- Clamps the front rubber blade of a robot's squeegee against its bar.
- Datum: floor and mid-plane.
- The blade is 3 thick, 496 long and 52 high, and stands on the floor. Its front face is hollow, with a radius of 2,297.
- The bar backs the blade from 18 to 54 above the floor. Fixing points, M4: 75 and 200 either side, 39 up.
- The blade must stay free to bend near the floor.
- Drag on the blade is at most about 11 N, spread along it.
- Always wet, with detergent. Fitters change blades, with bare hands.
- 1,500 a year.

Rubber held only by four screw heads would gape between them, so a strip spreads the clamping. It is stainless 304, since it is never dry, and 1.5 mm thick.

It runs 490 mm, 3 short of the blade at each end, so the rubber stands out there and not the metal. It is 20 high with the holes in its middle line, from 29 to 49 above the floor, and leaves the lower blade free in front.

Laser cutting needs no tool. Pulled to the curve by its screws, the strip would see only 193,000 × 0.75 / 2,297 = 63 MPa, so it could go on flat. I roll it all the same: it then lies on the rubber by itself while the screws are started. The 4.5 mm holes give M4 screws some play. The edges are brushed round for bare hands.

CAD program (build123d, mm):

```python
"""Front band."""

import math
from build123d import *

BLADE_SPAN, BLADE_H, BLADE_T, BAND_T, BAND_Z, BAND_SCREW_Z = 592, 54, 3, 1.5, (29, 49), 39
BAR_REAR, BAR_FRONT = (314, 1070), (279, 2300)  # y in the middle, radius
FRONT_BLADE_END = 248
BAND_END = 245
BAND_SCREWS = (-200, -75, 75, 200)
CUT = Mode.SUBTRACT


def rod(d, at, way, length, draft=0):
    """A cylinder from a point along a way; with draft it narrows."""
    plane = Plane(origin=at, z_dir=way)
    if draft:
        return Solid.make_cone(d / 2, d / 2 - length * math.tan(math.radians(draft)), length, plane)
    return Solid.make_cylinder(d / 2, length, plane)


def holes(d, places, way, length, draft=0):
    add([rod(d, at, way, length, draft) for at in places], mode=CUT)


def on_arc(arc, x, out=0, z=0):
    """The point of one of the bar's two faces at x, moved out along its radius, and that radius' direction."""
    y, r = arc
    way = Vector(x, math.sqrt(r * r - x * x)) / r
    return Vector(0, y - r, z) + way * (r + out), way


def curved_strip(arc, out, t, end, z0, z1):
    """A strip t thick whose concave face lies out behind one of the bar's faces, with holes for the band's screws."""
    near, far = [[on_arc(arc, x, o, z0)[0] for x in (-end, 0, end)] for o in (out, out + t)]
    with BuildPart() as strip:
        with BuildSketch(Plane.XY.offset(z0)):
            with BuildLine():
                for points in (near, far):
                    ThreePointArc(*[(p.X, p.Y) for p in points])
                for k in (0, 2):
                    Line((near[k].X, near[k].Y), (far[k].X, far[k].Y))
            make_face()
        extrude(amount=z1 - z0)
        for x in BAND_SCREWS:
            at, radius = on_arc(arc, x, out - 1, BAND_SCREW_Z)
            holes(4.5, [at], radius, t + 2)
    return strip.part


STRIPS = {"rear blade": (BAR_REAR, 0, BLADE_T, BLADE_SPAN / 2 - 0.7, 0, BLADE_H), "rear band": (BAR_REAR, BLADE_T, BAND_T, BAND_END, *BAND_Z),
          "front blade": (BAR_FRONT, -BLADE_T, BLADE_T, FRONT_BLADE_END, 0, BLADE_H - 2), "front band": (BAR_FRONT, -BLADE_T - BAND_T, BAND_T, BAND_END, *BAND_Z)}

result = curved_strip(*STRIPS['front band'])
```
